Design the cylinder of a clamp: double-acting, 32 mm bore, 6 bar. Datum: the joint with the head at y = 0, bore along −y, z toward the clamp's arm.

- Gland: body 31.95 mm to y −10, flange 34.1 × 2.4 mm at the joint.
- Piston: 11.5 mm long, front face at y −11 when closed, stroke 49.8 mm; its first 1.5 mm is a nose only 26 mm across, which leaves room for air from an inlet in the bore's wall. A 3 mm rubber cross, 29 mm over its arms, sits behind it, and a 15.6 mm hub stands 1 mm beyond that.
- Head: M5 threads at x ±13, z ±26.
- A sensor plug, 12 mm wide, leaves the head beyond z −22. The block must fit either way up.
- Rating plate on the rear face: two 2.5 mm pins at x 16.5, z 7 and x −16.5, z −7.

Both G1/8 ports go on the −z face near the rear. Stay within 46 mm wide, 64 mm high and 100 mm long. Our drills reach ten diameters. Yearly need: 1,500.

One piece of 6061-T6 with a blind bore needs no rear cap, seal or tie rods. It is sawn from flat bar, milled, and hard anodised against wear.

A 42 mm square body leaves 5 mm round the bore. The bore is 75.3 mm deep: closed position, stroke, piston and rubber. A recess, 22 × 2.2 mm, clears the hub and lets air in between the rubber's arms. Behind it, 13 mm of end wall holds both ports.

Air for the front of the bore must travel nearly the whole length. That is too deep for one slim drill, so the passage is drilled 3.8 mm from the rear and 5.4 mm from the front, each ten diameters deep. The rear hole leans slightly to meet the other. Pressed balls close the open ends.

The flange is 60 mm high and 8 mm thick for the M5 screws. It has 13 mm notches top and bottom, so the plug passes either way up.

CAD program (build123d, mm):

```python
"""Cylinder block."""

import functools
import math
from build123d import *

PIVOT_Y, PIVOT_Z = 83, 22.5
CRANK_R = 21.3  # shaft to crank pin
LINK_L = PIVOT_Z  # square to the rod at dead centre
OVER_CENTRE = 0.6  # travel past dead centre, which locks the arm
OPENING = 105


def crank_pin_at(angle):
    """y and z of the crank pin with the arm open by this angle."""
    a = math.radians(angle)
    return PIVOT_Y + CRANK_R * math.cos(a), PIVOT_Z - CRANK_R * math.sin(a)


def clevis_pin_at(angle):
    """y of the clevis pin with the arm open by this angle."""
    y, z = crank_pin_at(angle)
    return y - math.sqrt(LINK_L**2 - z**2)


LOCKED_Y = clevis_pin_at(0) + OVER_CENTRE
STROKE = round(LOCKED_Y - clevis_pin_at(OPENING), 1)
CLEARANCE_HOLE = {4: 4.5, 5: 5.5}
DRILL_POINT = 140
LEAD_IN = 0.3
RUN_OUT = 1.6  # pitches of drilled hole under a tap
SLOT_HALF = 6.5
NOTCH_Z = 22  # floor of the notches in the cylinder's flange, and roof of the sensor slot's mouth
BORE_D = 32
GLAND_L = 10
GLAND_FLANGE_D = 34.5
GLAND_FLANGE_T = 2.5
PISTON_L = 11.5
BUMPER_T = 3
PISTON_LOCKED_Y = -GLAND_L - 1
BORE_DEPTH = -PISTON_LOCKED_Y + STROKE + PISTON_L + BUMPER_T
BLOCK_HALF, BLOCK_L, BLOCK_CHAMFER = 21, 90.5, 0.8
FLANGE_HALF, FLANGE_T, FLANGE_CORNER = 30, 8, 2.5
BLOCK_OUTLINE = [(0, -FLANGE_HALF, 0), (0, FLANGE_HALF, 0), (-FLANGE_T, FLANGE_HALF, 0), (-FLANGE_T, BLOCK_HALF, 0),
                 (BLOCK_CHAMFER - BLOCK_L, BLOCK_HALF, 0), (-BLOCK_L, BLOCK_HALF - BLOCK_CHAMFER, 0),
                 (-BLOCK_L, BLOCK_CHAMFER - BLOCK_HALF, 0), (BLOCK_CHAMFER - BLOCK_L, -BLOCK_HALF, 0),
                 (-FLANGE_T, -BLOCK_HALF, 0), (-FLANGE_T, -FLANGE_HALF, 0)]
FLANGE_SCREW = 5
FLANGE_SCREW_X = 13
FLANGE_SCREW_Z = 26
BORE_LEAD_IN = 0.6
PORT_X, PORT_Y = 10.5, -82.3  # A, on the right, closes the clamp; B opens it
PORT_D, PORT_PITCH, PORT_DRILL = 9.728, 0.907, 8.8  # G1/8, ISO 228
PORT_DEPTH = 10  # less the tap's lead, this leaves the 7.4 of full thread that ISO 16030 asks for
RISER_D, INLET_D, RECESS_D, RECESS_DEPTH = 5, 10, 22, 2.2  # the recess lets air in between the bumper's arms
GALLERY_Z, ROD_SIDE_Y, ROD_SIDE_DEPTH = 17.1, -12, 12  # the long passage from B, and where it turns into the bore
GALLERY_REAR_D, GALLERY_FRONT_D, GALLERY_FRONT_X, GALLERY_FRONT_Z, DRILL_REACH = 3.8, 5.4, -13.5, 16.3, 10
BALL_SEAT_D = 3.94
BALL_SEAT_L = 3.5
FRONT_SEAT_D = 5.5
FRONT_SEAT_L = 8
SMALL_SEAT_D = 2.41
SMALL_SEAT_L = 2
RIVETS = [(16.5, 7), (-16.5, -7)]
RIVET_D = 2.5
RIVET_L = 4
SUBTRACT = Mode.SUBTRACT
ON_BASE = (Align.CENTER, Align.CENTER, Align.MIN)


def outline(corners, plane=Plane.XY):
    """A sketch through corners (u, v, radius)."""
    with BuildSketch(plane) as sketch:
        Polygon(*[corner[:2] for corner in corners], align=None)
        for u, v, radius in corners:
            if radius:
                fillet(sketch.vertices().sort_by_distance((u, v, 0))[0], radius)
    return sketch.sketch


def half_section(points, plane=Plane.XY):
    """The sketch of a round piece, from points (diameter, along the axis)."""
    return outline([(d / 2, along, 0) for d, along in points], plane)


def point_of(d):
    """Height of a drill's point."""
    return d / 2 / math.tan(math.radians(DRILL_POINT / 2))


@functools.cache
def drilling(d, depth, pilot=None, below=0, lead_in=LEAD_IN):
    """What a hole takes away under z = 0: its lead-in, d to the depth, the pilot drill below that, and the point."""
    mouth = [(0, 0), (d + 2 * lead_in, 0), (d, -lead_in)] if lead_in else [(0, 0), (d, 0)]
    rest = [(pilot, -depth), (pilot, -depth - below)] if pilot else []
    with BuildPart() as hole:
        revolve(half_section([*mouth, (d, -depth), *rest, (0, -depth - below - point_of(pilot or d))], Plane.XZ), Axis.Z)
    return hole.part


def facing(way, *points):
    """Places on a face that looks this way."""
    return [Plane(point, z_dir=way).location for point in points]


RISER_A = ((0, 0, -1), (PORT_X, PORT_Y, -BLOCK_HALF), RISER_D, BLOCK_HALF + 2)
INLET_A = ((0, 1, 0), (0, -BORE_DEPTH, 0), INLET_D, -PORT_Y - BORE_DEPTH + 2)
RISER_B = ((0, 0, -1), (-PORT_X, PORT_Y, -BLOCK_HALF), RISER_D, BLOCK_HALF + GALLERY_Z + 0.5)
CROSS_A = ((1, 0, 0), (BLOCK_HALF, PORT_Y, 0), BALL_SEAT_D, BALL_SEAT_L, GALLERY_REAR_D, BLOCK_HALF - 3)
INLET_B = ((0, 0, 1), (-PORT_X, ROD_SIDE_Y, BLOCK_HALF), SMALL_SEAT_D, SMALL_SEAT_L, 2.2, ROD_SIDE_DEPTH)
GALLERY_FRONT = ((0, 1, 0), (GALLERY_FRONT_X, 0, GALLERY_FRONT_Z), FRONT_SEAT_D, FRONT_SEAT_L, GALLERY_FRONT_D, DRILL_REACH * GALLERY_FRONT_D)
GALLERY_MOUTH = (-PORT_X, -BLOCK_L, GALLERY_Z)
GALLERY_WAY = tuple((Vector(GALLERY_MOUTH) - Vector(GALLERY_FRONT_X, -GALLERY_FRONT[-1], GALLERY_FRONT_Z)).normalized())
GALLERY_REAR = (GALLERY_WAY, GALLERY_MOUTH, BALL_SEAT_D, BALL_SEAT_L, GALLERY_REAR_D, DRILL_REACH * GALLERY_REAR_D)
PLUGGED = [CROSS_A, GALLERY_REAR]
FLANGE_SCREWS = [(sx * FLANGE_SCREW_X, sz * FLANGE_SCREW_Z) for sx in (1, -1) for sz in (1, -1)]

with BuildPart() as block:
    extrude(outline(BLOCK_OUTLINE, Plane.YZ), BLOCK_HALF, both=True)
    sides = block.edges().group_by(Axis.X)
    chamfer(sides[0] + sides[-1], BLOCK_CHAMFER)
    with BuildSketch(Plane.XZ):
        Rectangle(4 * BLOCK_HALF, 4 * FLANGE_HALF)
        RectangleRounded(2 * BLOCK_HALF, 2 * FLANGE_HALF, FLANGE_CORNER, mode=SUBTRACT)
    extrude(amount=FLANGE_T, mode=SUBTRACT)
    # The notches clear the plug of a sensor module, whichever way up the block is fitted
    with Locations(facing((0, 0, 1), (0, 0, NOTCH_Z)), facing((0, 0, -1), (0, 0, -NOTCH_Z))):
        Box(2 * SLOT_HALF, 4 * FLANGE_T, FLANGE_HALF, align=ON_BASE, mode=SUBTRACT)
    revolve(half_section([(0, 0), (GLAND_FLANGE_D, 0), (GLAND_FLANGE_D, -GLAND_FLANGE_T),
                          (BORE_D + 2 * BORE_LEAD_IN, -GLAND_FLANGE_T), (BORE_D, -GLAND_FLANGE_T - BORE_LEAD_IN * math.sqrt(3)),
                          (BORE_D, -BORE_DEPTH), (RECESS_D, -BORE_DEPTH), (RECESS_D, -BORE_DEPTH - RECESS_DEPTH),
                          (0, -BORE_DEPTH - RECESS_DEPTH)]), Axis.Y, mode=SUBTRACT)
    with Locations(facing((0, -1, 0), *[(x, 0, z) for x, z in FLANGE_SCREWS])):
        Cylinder(CLEARANCE_HOLE[FLANGE_SCREW] / 2, FLANGE_T, align=ON_BASE, mode=SUBTRACT)
    with Locations(facing((0, 0, -1), RISER_A[1], RISER_B[1])):
        add(drilling(PORT_D, PORT_DEPTH, PORT_DRILL, RUN_OUT * PORT_PITCH), mode=SUBTRACT)
    for way, mouth, d, depth in (RISER_A, INLET_A, RISER_B):
        with Locations(facing(way, mouth)):
            add(drilling(d, depth, lead_in=0), mode=SUBTRACT)
    for way, mouth, d, seat, pilot, depth in (*PLUGGED, GALLERY_FRONT, INLET_B):
        with Locations(facing(way, mouth)):
            add(drilling(d, seat, pilot, depth - seat), mode=SUBTRACT)
    with Locations(facing(GALLERY_WAY, GALLERY_MOUTH)):  # the leaning lead-in runs out into the face
        Cone(BALL_SEAT_D / 2 + LEAD_IN, BALL_SEAT_D / 2 + 2 * LEAD_IN, LEAD_IN, align=ON_BASE, mode=SUBTRACT)
    with Locations(facing((0, -1, 0), *[(x, -BLOCK_L, z) for x, z in RIVETS])):
        add(drilling(RIVET_D, RIVET_L, lead_in=0), mode=SUBTRACT)

result = block.part
```
